One part holds four sensors and a round bar behind the openings in a flooded nose. Sizes are from the vehicle's axis, and aft from the nose tip.

- Four rods end 200 mm aft, at 170 mm radius on the diagonals, with M10 threads.
- Sonar: 50 mm across, facing ahead, 145 mm up, its back at 130 mm.
- Lamp and camera: 50 mm across, facing ahead, 75 mm down and 52 mm to each side, backs at 120 mm.
- Echo sounder: 48 mm across, facing down and 32° ahead. Its back is 156 mm down, at 164 mm.
- Each sensor has one M6 thread in its side, 15 mm from its back, and a lead with a 22 mm plug.
- Bar: 24 mm across, lying crosswise 42 mm up, at 22 mm. Its M6 threads are 110 mm apart.
- A 32 mm rod runs along the axis.
- Foam bears on the front, beyond 86 mm to each side.
- The sensors weigh 1.4 kg together.

Ten are needed a year.

The seats point two ways and stand at different depths. Milled brackets would each need setting, and ten parts a year cannot repay a mould. Sintered PA12 makes the whole carrier in one piece with the seats already in line, and does not corrode in sea water.

A 14 mm plate bolts to the four rods through 11 mm holes. From it rise square sockets, 62 mm across and 30 mm deep. Their bores are 0.4 mm over the sensors, which leaves walls of about 6 mm. The lamp's and camera's sockets end 83 mm from the middle, so the foam beyond 86 mm finds a flat face. A 6.6 mm hole in each socket's side takes the sensor's screw.

Behind every sensor a 26 mm hole lets the 22 mm plug through. A slot 36 mm wide in the plate clears the rod on the axis.

Two posts reach forward to cradle the bar in round seats. Its screws enter from behind, through 16 mm bores.

CAD program (FreeCAD, mm):

```python
"""Sensor carrier. A plate on the four nose rods, with a socket for each sensor and two posts for the bar. The origin is the nose tip: x is up, y to port and z aft."""

import math
import FreeCAD as App
import Part
from FreeCAD import Vector

CLEAR = {3: 3.4, 4: 4.5, 5: 5.5, 6: 6.6, 8: 9, 10: 11, 12: 13}
HULL_R = 267
BANDS = (460, 2500)
WET = 20
ROD_R = 170
FAIRING_RING_L = 50
NOSE_L = 330
SOUNDER_R, SOUNDER_CLOCK = 212, 180
SOUNDER_D, SOUNDER_L, SOUNDER_SUNK = 48, 60, 5.5
EYEPIECE_X, EYEPIECE_Y, EYEPIECE_D, EYEPIECE_BACK = -75, 52, 50, 120  # lamp to port, camera to starboard
SONAR_X = 145
SONAR_BACK = 130
LINE_BAR_X = 42
LINE_BAR_S = 22
LINE_BAR = (24, 144)
BAR_SEAT = 10
PLUG_WAY = 26  # a hole that a 22 mm wet-mate plug passes
FOAM_T = 95
CARRIER_S = BANDS[0] - WET - FAIRING_RING_L - 2 * FOAM_T
CARRIER_T, SOCKET_W, SOCKET_DEEP, SOCKET_FLOOR = 14, 62, 30, 8  # the sensors' carrier


def pos(x, y, z):
    return App.Placement(Vector(x, y, z), App.Rotation())


def turn(axis, angle):
    return App.Placement(Vector(0, 0, 0), App.Rotation(axis, angle))


FLIP = turn(Vector(1, 0, 0), 180)


def frame(origin, z, x):
    z, x = Vector(*z).normalize(), Vector(*x).normalize()
    return App.Placement(Vector(*origin), App.Rotation(x, z.cross(x), z, "ZXY"))


def outward(z, clock, r):
    """On a round piece: z points away from its axis, x along it."""
    return turn(Vector(0, 0, 1), clock) * frame((r, 0, z), (1, 0, 0), (0, 0, 1))


def corners(x, y, z=0):
    return [pos(i * x, j * y, z) for i in (-1, 1) for j in (-1, 1)]


def circle_of(r, count, z=0, start=0):
    return [turn(Vector(0, 0, 1), start + 360 * k / count) * pos(r, 0, z) for k in range(count)]


def on(frames, places):
    return [f * p for f in frames for p in places]


def lifted(places, height):
    return [p * pos(0, 0, height) for p in places]


def nose_r(s):
    return HULL_R * math.sqrt(1 - (1 - min(s, NOSE_L) / NOSE_L) ** 2)


def nose_s(r):
    return NOSE_L * (1 - math.sqrt(1 - (r / HULL_R) ** 2))


def on_nose(s, clock):
    """On the nose's skin, square to it."""
    r = nose_r(s)
    normal = (r / HULL_R**2, 0, (s - NOSE_L) / NOSE_L**2)
    return turn(Vector(0, 0, 1), clock) * frame((r, 0, s), normal, (0, 1, 0))


SIDES = (-1, 1)
ROD_HOLES = circle_of(ROD_R, 4, start=45)
SOUNDER_FACE, SONAR_SEAT = on_nose(nose_s(SOUNDER_R), SOUNDER_CLOCK), pos(SONAR_X, 0, SONAR_BACK) * FLIP
EYEPIECES = [pos(EYEPIECE_X, s * EYEPIECE_Y, EYEPIECE_BACK) * FLIP * turn(Vector(0, 0, 1), 180) for s in (1, -1)]
AXIAL_SEATS = [SONAR_SEAT, *EYEPIECES]
SENSOR_SEATS = lifted([SOUNDER_FACE], -SOUNDER_SUNK - SOUNDER_L) + AXIAL_SEATS
SOCKET_HOLE = outward(SOCKET_DEEP / 2, 0, SOCKET_W / 2)
LINE_BAR_AT = frame((LINE_BAR_X, 0, LINE_BAR_S), (0, 1, 0), (0, 0, 1))
LINE_BAR_HOLES = [outward(s * 55, 0, LINE_BAR[0] / 2) for s in SIDES]


def block(x0, x1, y0, y1, z0, z1):
    return Part.makeBox(x1 - x0, y1 - y0, z1 - z0, Vector(x0, y0, z0))


def bore(places, d, depth):
    return [Part.makeCylinder(d / 2, depth, Vector(0, 0, -depth)).transformed(p.toMatrix()) for p in places]


BAR_SEATS = on([LINE_BAR_AT], lifted(LINE_BAR_HOLES, BAR_SEAT))

front, half, bar = CARRIER_S - CARRIER_T, SOCKET_W / 2, LINE_BAR[0]

centres = [p.Base for p in ROD_HOLES + corners(165, half - 6)]
centres.sort(key=lambda c: math.atan2(c.y, c.x))
outline = Part.makePolygon([Vector(c.x, c.y, 0) for c in centres + centres[:1]])
plate = Part.Face(outline).makeOffset2D(16).extrude(Vector(0, 0, CARRIER_T))
plate.translate(Vector(0, 0, front))

solids = []
for seat in SENSOR_SEATS:
    socket = block(-half, half, -half, half, -SOCKET_FLOOR, SOCKET_DEEP)
    solids.append(socket.transformed(seat.toMatrix()))
for x, y, back in (seat.Base for seat in AXIAL_SEATS):
    solids.append(block(x - half, x + half, y - half, y + half, back, front))
for x, y, _ in (seat.Base for seat in BAR_SEATS):
    solids.append(block(x - bar / 2 - 1, x + bar / 2 + 1, y - bar / 2, y + bar / 2, LINE_BAR_S + bar / 4, front))
carrier = plate.multiFuse(solids).removeSplitter()

cuts = [
    Part.makeCylinder(bar / 2, LINE_BAR[1], Vector(LINE_BAR_X, -LINE_BAR[1] / 2, LINE_BAR_S), Vector(0, 1, 0)),
    block(-150, 112, -18, 18, front - 0.01, CARRIER_S + 10),
]
cuts += bore(lifted(SENSOR_SEATS[:1], SOCKET_DEEP), SOUNDER_D + 0.4, SOCKET_DEEP)
cuts += bore(lifted(AXIAL_SEATS, SOCKET_DEEP), EYEPIECE_D + 0.4, SOCKET_DEEP)
cuts += bore(SENSOR_SEATS[:1], PLUG_WAY, 30)
cuts += bore(AXIAL_SEATS, PLUG_WAY, 90)
cuts += bore(on(SENSOR_SEATS, [SOCKET_HOLE]), CLEAR[6], 10)
cuts += bore(lifted(ROD_HOLES, CARRIER_S), CLEAR[10], CARRIER_T)
cuts += bore(BAR_SEATS, CLEAR[6], 2 * BAR_SEAT)
cuts += bore(lifted(BAR_SEATS, CARRIER_S), 16, CARRIER_S)
for tool in cuts:
    carrier = carrier.cut(tool)

result = carrier.removeSplitter()
Part.show(result)
```
